At each end of the battery's series chain, two cells work in parallel and feed one cable. This strip joins them. Datum: the middle of the first cell's end face.

The second cell's middle lies 19.2 away, at the same height. One strip sits on two plus caps, 6.6 across; the other sits on two flat minus ends. The cable is soldered on over one of the cells. On the plus strip, a sensing wire 1.2 thick, from the protection board, is soldered on over the other. Strip and cells lie at the bottom of a groove in a plastic frame: 7.6 wide, round-ended about the two cell middles, and 1.4 deep. Nothing may stand above the groove except at the cable and this wire, since ribs bear on the frame's face.

The pack gives 24 A at its peak, 12 A from each cell. The air inside is dry. One pack has two of these strips, so we need 40,000 a year.

Only the far cell's 12 A run along the strip, since the cable leaves over the other one. Copper 7 wide and 0.3 thick has 2.1 mm², so it carries 5.7 A/mm². Over 19.2 mm that is 0.16 milliohm and a loss of 0.02 W, too little to warm the cells.

The outline is a plain slot shape, 26.2 by 7, with its round ends centred on the cells. It leaves 0.3 to the groove all round and lies 1.1 under the frame's face. Being symmetrical, it fits either end of the chain and either way up.

At 0.3 it is thin enough to be laser welded to the cells from above. It is blanked from strip in one stroke and needs no bending.

CAD program (OpenSCAD, mm):

```openscad
// End strip.

$fn = 96;

CELL_PITCH = 19.2;
STRIP_T = 0.3;
STRIP_W = 7;
END_SPOTS = [[0, 0], [CELL_PITCH, 0]];

// A round-ended arm between the two spots.
module strip_outline(spots, width = STRIP_W) {
    hull()
        for (spot = spots)
            translate(spot)
                circle(d = width);
}

linear_extrude(STRIP_T)
    strip_outline(END_SPOTS);
```
